- Part: the inner half of a toy robot's right shin and ankle cuff.
- Datum: the leg's seam plane, inward positive; heights from the crank pin above, y toward the rear.
- Outer half: sockets for 2.4 mm pegs at y −9, 57 mm down, and y 4.5, 58.5 mm down.
- Foot: 27.5 mm wide, centred on the seam. A 3.1 mm pin, 77 mm down, reaches out to 17.1 mm. The leg's halves close over the foot from both sides, and it rocks 6 degrees each way.
- Feeler rod: 2.6 mm wide, 1.5 mm thick, about 19 mm inward. It slides up and down and needs guiding at y −8, 54.5 mm down.
- Two 1 mm leads leave at the rear of the cuff.
- The hip frame fills the inner side down to 37 mm, and the leg rises and falls 3 mm.
- When the body folds forward, a 7.3 mm ball on its belly swings down past the shin's top, 8.3 mm inward. Its middle runs 39.9 mm from the crank axis, which the crank pin circles at 3 mm.
- The 150 g toy stands on one leg at a time and falls often.
- 60,000 a year.

The hip frame and the belly's ball decide where this half starts. With 3 mm of lift, the frame lets nothing stand higher than 40 mm below the crank pin. The ball asks for more: it reaches 43.5 mm from the crank axis, which is 46.5 mm below the raised pin. So the shin begins about 44 mm down, and its rounded top lets the ball by with about 1 mm to spare. It mustn't grow taller or fuller there.

It is a hollow ABS shell with 1.5 mm walls, open at the seam, so the shell draws straight from the mould. The slot in its tab lies across that draw and needs a slide. Two pegs, 2.4 mm across and 4.5 mm long, press into the outer half.

Below the cuff a strap 1.2 mm thick arches over the foot at 15 mm radius. At its end a boss with a 3.3 mm hole takes the foot's pin and stands 0.1 mm outside the foot's full width. The foot's side curves in above its sole, so the gap at the boss's lower edge is about 0.4 mm.

A tab reaches 24.5 mm inward with a slot 10.8 by 3.4 mm. The rod has 0.8 mm of play in it fore and aft, so the leg's swing doesn't pinch it. A notch about 3 mm wide at the seam lets the two leads out.

CAD program (build123d, mm):

```python
"""Right leg inner."""

import functools
import math
from bisect import bisect
from itertools import accumulate
from build123d import *

WALL, LIMB_WALL = 1.2, 1.5
DRAFT = 1.0
RIB_DRAFT = 0.6
SHUT_OFF = 3.0  # where steel shuts on steel
PLAY = 0.2  # running fits, on the diameter
GRIP = 0.07
LEAD_IN = 0.3
GUIDE_DROP = 30.0  # crank axis to guide pin
LEG_LENGTH = 77.0  # crank pin to ankle


def sin(a): return math.sin(math.radians(a))


def cos(a): return math.cos(math.radians(a))


def tan(a): return math.tan(math.radians(a))


def polar(r, a, about=(0, 0)): return about[0] + r * cos(a), about[1] + r * sin(a)


GUIDE = (0.0, -GUIDE_DROP)
DANCE_THROW = 4.5  # the largest throw of the left leg's crank, this leg's is 3; it sets the guide slot of an outer half and isn't used in this one
JOURNAL_D = 3.0
PEG_D = 2.4
PEG_DEPTH = 4.5
SOCKET_D = 4.4
HIP_BALL, THIGH = ((-8.5, -11), 10, 10.5, 0, 11.3, 2.3), ((-13, -22), 8.6, 14, -15, 10.3, 2.8)
KNEE, INNER_KNEE = ((-15.5, -38.5), 9.6, 14.7, 6, 11.0, 3.2), ((-15.5, -40.3), 9.4, 12.6, 6, 7.9, 3)
SHIN, INNER_SHIN, SHORT_SHIN = ((-9, -56), 8.2, 21, 19, 9.4, 3), ((-9, -56), 8.2, 21, 19, 8.1, 3), ((-8, -58.5), 8.2, 15, 19, 8.9, 3)
CUFF = ((0, -67), 11, 17.5, 0, 9.8, 3.4)
LEG_PLATE, LEG_TOP_R = 1.4, 7.0
LEG_WEB = [(-5.5, -3), (-4, -9), (-3.8, -21), (-11, -29), (-9, -50), (3.5, -54), (5.5, -38), (6.8, -1)]
LEG_PEGS, KNEE_PEG = ((-9, -57), (4.5, -58.5)), (-16, -38)
ARCH_R, ARCH_DROP, ARCH_TAIL, ARCH_WIDTH = 15.0, 2.0, 6.8, (11.0, 6.6)  # from the ankle
ANKLE_D = 3.1
TAB, TAB_END, TAB_WIDTH, TAB_SLOT = (-8.0, -54.5), 24.5, 7.4, (11.0, 21.8, 3.4)  # x from the right leg's seam
LEAD_NOTCH, LEAD_NOTCH_SIZE = (3.6, -51.0), 2.8
FOOT_WIDTH = 27.5


def side(x): return Plane.YZ.offset(x)


def front(y): return Plane.XZ.offset(-y)


def top(z): return Plane.XY.offset(z)


def rod(a, b, d, draft=0.0):
    """A pin from a to b that is d across at a and tapers toward b."""
    way = Vector(b) - Vector(a)
    plane = Plane(a, z_dir=way)
    return Solid.make_cone(d / 2, d / 2 - way.length * tan(draft), way.length, plane) if draft else Solid.make_cylinder(d / 2, way.length, plane)


def rod_x(at, x0, x1, d, draft=0.0): return rod((x0, *at), (x1, *at), d, draft)


def shape(points):
    """A polygon that looks up, whichever way round it is given."""
    area = sum(a[0] * b[1] - a[1] * b[0] for a, b in zip(points, [*points[1:], points[0]]))
    return Face(Wire.make_polygon(points if area > 0 else points[::-1]))


def oblong(us, vs): return shape([(us[0], vs[0]), (us[1], vs[0]), (us[1], vs[1]), (us[0], vs[1])])


def disc(at, d): return Pos(*at) * Face(Wire.make_circle(d / 2))


def across(middle, width): return middle - width / 2, middle + width / 2


def pad(plane, us, vs, height, draft=RIB_DRAFT):
    """A rectangular pad on a plane, drafted away from it."""
    base = plane * oblong(us, vs)
    with BuildPart() as block:
        extrude(base if height > 0 else -base, amount=abs(height), taper=draft)
    return block.part


def oval(a, b, power, count):
    """Points round a superellipse, closer where it turns."""
    turns = [2 * math.pi * k / 720 for k in range(721)]
    fine = [Vector(a * math.cos(t), b * math.sin(t)) / (abs(math.cos(t)) ** power + abs(math.sin(t)) ** power) ** (1 / power) for t in turns]
    steps = [q - p for p, q in zip(fine, fine[1:])]
    run = [0, *accumulate(s.length + 0.25 * (a + b) * math.radians(s.get_angle(steps[k - 1])) for k, s in enumerate(steps))]
    return [(p.X / a, p.Y / b) for p in (fine[bisect(run, run[-1] * k / count) - 1] for k in range(count))]


def ring(points, like=None):
    """A closed curve through points."""
    like = like or points
    run = [0, *accumulate(math.dist(tuple(p), tuple(q)) for p, q in zip(like, [*like[1:], like[0]]))]
    return Wire([Edge.make_spline([Vector(p) for p in points], periodic=True, parameters=run)])


def inset(points, by):
    """The points of a closed curve, moved inward."""
    edge = [Vector(p) for p in points]
    return [p + Vector(0, 0, 1).cross(edge[(k + 1) % len(edge)] - edge[k - 1]).normalized() * by for k, p in enumerate(edge)]


def cushion(plane, rim, crown, depth, full, wall=0.0, sections=11):
    """A smooth body lofted from a rim on the plane to a flat crown; full (for each point) is 2 for an ellipse and more for a longer skirt.
    With wall: the room inside, which reaches past the rim."""
    edge, flat, height = inset(rim, wall), [Vector(p) for p in crown], depth - wall
    spans = [(c - p).length for p, c in zip(edge, flat)]

    def drawn_in(h, span, power):
        lean = height * tan(1.5 * DRAFT) / span
        return lean * h / height + (1 - lean) * (1 - math.sqrt(max(1 - max(h / height, 0) ** power, 0)))

    span, power, start = sum(spans) / len(spans), sum(full) / len(full), -0.6 * bool(wall)
    fine = [start + (height - start) * sin(90 * k / 400) for k in range(401)]
    run = [0, *accumulate(math.hypot(b - a, span * (drawn_in(b, span, power) - drawn_in(a, span, power))) for a, b in zip(fine, fine[1:]))]
    levels = [fine[bisect(run, run[-1] * k / (sections - 1)) - 1] for k in range(sections - 1)] + [height]
    return Solid.make_loft([plane.offset(h) * ring([p + (c - p) * drawn_in(h, s, n) for p, c, s, n in zip(edge, flat, spans, full)], rim) for h in levels])


@functools.cache
def lobe(sizes, wall=0.0):
    """One muscle of an arm or leg, standing on the plane x = 0."""
    middle, a, b, tilt, depth, full = sizes
    unit = oval(a, b, 2.4, 16)
    place = lambda k: [(middle[0] + k * (a * u * cos(tilt) - b * v * sin(tilt)), middle[1] + k * (a * u * sin(tilt) + b * v * cos(tilt))) for u, v in unit]
    return cushion(side(0), place(1), place(0.22), depth, [full] * len(unit), wall, 9)


def spigot(a, b, d):
    """A plain peg from a to b with a lead-in at b."""
    with BuildPart() as peg:
        add(rod(a, b, d))
        chamfer(peg.edges().filter_by(GeomType.CIRCLE).sort_by_distance(b)[0], LEAD_IN)
    return peg.part


def socket(a, b, d, grip=GRIP):
    """A six-sided hole from a to b for a peg of that diameter: its flats give way as crush ribs do."""
    way = Vector(b) - Vector(a)
    return Solid.extrude(Plane(a, z_dir=way) * shape([polar((d - grip) / 2 / cos(30), 30 + 60 * k) for k in range(6)]), way)


def socket_x(at, x0, x1, d, grip=GRIP): return socket((x0, *at), (x1, *at), d, grip)


LEG_HALVES = {"left outer": (HIP_BALL, THIGH, KNEE, SHIN, CUFF), "left inner": (INNER_KNEE, INNER_SHIN, CUFF), "right outer": (KNEE, SHIN, CUFF), "right inner": (SHORT_SHIN, CUFF)}


def arch(r, low):
    """The inside of the arch over the foot, or with a larger r its outside, seen from the front."""
    z = -LEG_LENGTH - ARCH_DROP
    with BuildSketch() as outline:
        with BuildLine():
            bow = CenterArc((0, z), r, 0, 90)
            Polyline(bow @ 1, (-5, z + r), (-5, -LEG_LENGTH - low), (r, -LEG_LENGTH - low), bow @ 0)
        make_face()
    return front(0) * outline.sketch


def leg_boss(at, hollow):
    """Where the halves of a leg are pegged together."""
    with BuildPart() as boss:
        add(rod_x(at, 12, 0, SOCKET_D + 0.4 if hollow else 3.6, RIB_DRAFT))
        if hollow:
            add([rod_x(at, 0, 1, PEG_D + 0.5, SHUT_OFF), socket_x(at, 1, PEG_DEPTH + 0.1, PEG_D), rod_x(at, PEG_DEPTH + 0.1, 12, PEG_D - 0.2, DRAFT)], mode=Mode.SUBTRACT)
    return boss.part


def lead_notch(): return Pos(0, *LEAD_NOTCH) * Rot(-30, 0, 0) * pad(side(0), across(0, LEAD_NOTCH_SIZE + 0.2), (-3, 3), LEAD_NOTCH_SIZE, SHUT_OFF)


name = "right inner"

lobes, outer, ankle = LEG_HALVES[name], "outer" in name, (0, -LEG_LENGTH)
pegs = [*LEG_PEGS, KNEE_PEG] if "left" in name else LEG_PEGS
with BuildPart() as strap:
    extrude(arch(ARCH_R + WALL, ARCH_TAIL), amount=10, both=True)
    wide, narrow = ARCH_WIDTH[0] / 2, ARCH_WIDTH[1] / 2
    outline = shape([(wide, 16), (-wide, 16), (-narrow, 1), (-narrow, -3), (-1.5, -ARCH_TAIL), (1.5, -ARCH_TAIL), (narrow, -3), (narrow, 1)])
    extrude(side(7) * Pos(*ankle) * outline, amount=12, mode=Mode.INTERSECT)
with BuildPart() as room:
    add([lobe(sizes, LIMB_WALL) for sizes in lobes])
    add([leg_boss(at, outer) for at in pegs], mode=Mode.SUBTRACT)
with BuildPart() as half:
    add([*(lobe(sizes) for sizes in lobes), strap.part])
    if outer:
        with BuildSketch(side(0)):
            add([shape(LEG_WEB), disc((0, 0), 2 * LEG_TOP_R)])
            Circle((JOURNAL_D + PLAY) / 2, mode=Mode.SUBTRACT)
            with Locations(GUIDE):
                SlotCenterToCenter(2 * DANCE_THROW + 0.6, JOURNAL_D + PLAY, rotation=90, mode=Mode.SUBTRACT)
        extrude(amount=LEG_PLATE)
    add(room.part, mode=Mode.SUBTRACT)
    extrude(arch(ARCH_R, 20), amount=30, both=True, mode=Mode.SUBTRACT)
    add(rod_x(ankle, ARCH_R + 0.5, FOOT_WIDTH / 2 + 0.1, 5.8))
    add(rod_x(ankle, 12, 18, ANKLE_D + PLAY), mode=Mode.SUBTRACT)
    if not outer:
        add([spigot((0, *at), (-PEG_DEPTH, *at), PEG_D) for at in pegs])
        add(lead_notch(), mode=Mode.SUBTRACT)
    if name == "right inner":  # the tab that guides the leg feeler
        with BuildSketch(top(TAB[1])) as tab:
            with BuildLine():
                nose = ThreePointArc((TAB_END - 3, TAB[0] - TAB_WIDTH / 2 + 0.2), (TAB_END, TAB[0]), (TAB_END - 3, TAB[0] + TAB_WIDTH / 2 - 0.2))
                Polyline(nose @ 1, (4, TAB[0] + TAB_WIDTH / 2), (4, TAB[0] - TAB_WIDTH / 2), nose @ 0)
            make_face()
            add(oblong(TAB_SLOT[:2], across(TAB[0], TAB_SLOT[2])), mode=Mode.SUBTRACT)
        blade = Solid.extrude(Pos(0, 0, -1) * tab.sketch.face(), Vector(0, 0, 2)) & pad(side(3), across(TAB[0], 12), across(TAB[1], LIMB_WALL), TAB_END)
        add(blade.cut(lobe(SHORT_SHIN, LIMB_WALL / 2)))

result = half.part
```
